At the tip of a robot's boom a folding neck, which carries the camera head, swings between two side plates; this is the right one. Measured from the neck's axis, it takes a flanged bearing (8 mm outside, 4 mm wide, flange 9.5 × 0.9 mm) with the flange inward, and screws to a flat face, level with the flange's seat, that runs from 7 mm ahead of the axis to 36 mm behind it and from 23 to 3 mm below it, though only up to 8 mm below ahead of the point 8 mm behind the axis. An angle sensor, 8 mm wide, 3 mm thick and 6 mm long in the axis's direction, must sit 7 mm below the axis beside a magnet on the neck; the mounting face has a notch for it, 8.6 mm wide and down to 10.3 mm below the axis. If the head is held fast, the worm drive loads the bearing with 30 N. The plate has to come off sideways to free the neck; yearly need, five.

The bearing needs a true seat, but 30 N on 8 × 3 mm is only 1.3 MPa. Laser-sintered PA12 bears that, so the plate is printed and only the seat is reamed, 0.05 mm tight.

The plate is 3 mm thick, which matches the 3.1 mm of bearing behind the flange. Round the seat it keeps a disc of 16 mm, a wall of 4 mm. From there it widens downward to a foot 44 mm long that covers the mounting face. Six small tapping screws hold it, spread along the foot and up behind the pivot. Their heads are sunk by 1 mm, with 2 mm of plate left under them.

The sensor lies in a pocket 0.7 mm deep in the inner face. The pocket sets its distance from the magnet, so no adjustment is needed when the plate goes back on.

The part in FreeCAD (millimetres):

```python
"""Right cheek. The neck's axis runs along y at x = 0, z = 34.5; x points backward and z up, and the plate's inner face lies at y = 19.5."""

import math

import FreeCAD as App
import Part
from FreeCAD import Vector

ANGLE_RING, READER, READER_GAP, READER_SINK = (12, 8, 3), (3, 8, 6), 1, 0.7  # a joint's magnet, and the angle sensor beside its rim
COLLAR_H = 11.5
CHEEK_T = 3
NECK_Z = 34.5
UPPER_CHEEK_Y = 19.5
MOTOR_BLOCK_Z = 31.5
RIGHT_CHEEK_SCREWS = [(-3, 15.5), (7, 15.5), (17, 15.5), (32, 15.5), (32, 26.5), (12, 24.5)]
PIVOT_BEARING = (8, 4, 9.5, 0.9)
PRESS = 0.05
Y = Vector(0, 1, 0)


def on_face(x, z):
    """A point on the plate's inner face."""
    return Vector(x, UPPER_CHEEK_Y, z)


def line(a, b):
    return Part.LineSegment(a, b).toShape()


def arc(a, b, c):
    return Part.Arc(a, b, c).toShape()


def rounds(places, way, *steps):
    """Stepped holes or pins under each place: steps are (diameter, from depth, to depth)."""
    return [Part.makeCylinder(d / 2, end - start, place + way * start, way)
            for place in places for d, start, end in steps]


def screw_holes(places, way, d, grip, length, sink):
    """For thread-forming screws: clearance through grip, then a pilot of 0.8 d; a counterbore of sink over the head."""
    return rounds(places, way, (d + 0.3, -0.01, grip), (0.8 * d, grip, length + 1), (1.9 * d + 0.5, -sink, 0))


def lead_in(place, way, d, size=0.4):
    """A chamfer at the mouth of a bore."""
    return Part.makeCone(d / 2 + size, d / 2 - 1.2, size + 1.2, place, way)


# The outline: a disc round the neck's axis, running into the plate below it
neck = on_face(0, NECK_Z)
neck_r = 8
corner_r = 4
inner = on_face(12, MOTOR_BLOCK_Z)
slant = (on_face(6, NECK_Z + 5) - inner).normalize()

# where the slanted edge meets the disc
along = (neck - inner).dot(slant)
off = (neck - inner - slant * along).Length
meet = inner + slant * (along - math.sqrt(neck_r**2 - off**2))

# the rounded inner corner
trim = corner_r * math.tan(math.acos(-slant.x) / 2)
inner_start = inner + Vector(trim, 0, 0)
inner_end = inner + slant * trim
inner_centre = inner_start + Vector(0, 0, corner_r)
inner_mid = inner_centre + (inner - inner_centre).normalize() * corner_r

# the rounded outer corner
outer_start = on_face(36, MOTOR_BLOCK_Z - corner_r)
outer_end = on_face(36 - corner_r, MOTOR_BLOCK_Z)
bulge = corner_r * (1 - math.sqrt(0.5))
outer_mid = on_face(36 - bulge, MOTOR_BLOCK_Z - bulge)

low_front = on_face(-8, COLLAR_H + 0.2)
low_back = on_face(36, COLLAR_H + 0.2)
neck_front = on_face(-neck_r, NECK_Z)

outline = Part.Wire([
    line(low_front, low_back),
    line(low_back, outer_start),
    arc(outer_start, outer_mid, outer_end),
    line(outer_end, inner_start),
    arc(inner_start, inner_mid, inner_end),
    line(inner_end, meet),
    arc(meet, on_face(0, NECK_Z + neck_r), neck_front),
    line(neck_front, low_front),
])
cheek = Part.Face(outline).extrude(Y * CHEEK_T)

# Bearing seat
cheek = cheek.cut(rounds([neck], Y, (PIVOT_BEARING[0] - PRESS, 0, CHEEK_T))[0])
cheek = cheek.cut(lead_in(neck, Y, PIVOT_BEARING[0], 0.3))

# The angle sensor's pocket, below the magnet
reader_z = NECK_Z - ANGLE_RING[0] / 2 - READER_GAP
depth = READER[2] + 0.2
cheek = cheek.cut(Part.makeBox(
    READER[1] + 0.2, depth, READER[0] + 0.2,
    Vector(-READER[1] / 2 - 0.1, UPPER_CHEEK_Y + READER_SINK - depth, reader_z - READER[0] - 0.1)))

# Screws, from the outer face
screws = [Vector(x, UPPER_CHEEK_Y + CHEEK_T - 1, z) for x, z in RIGHT_CHEEK_SCREWS]
for hole in screw_holes(screws, -Y, 2.2, CHEEK_T, 6.5, sink=1):
    cheek = cheek.cut(hole)

result = cheek
Part.show(result)
```
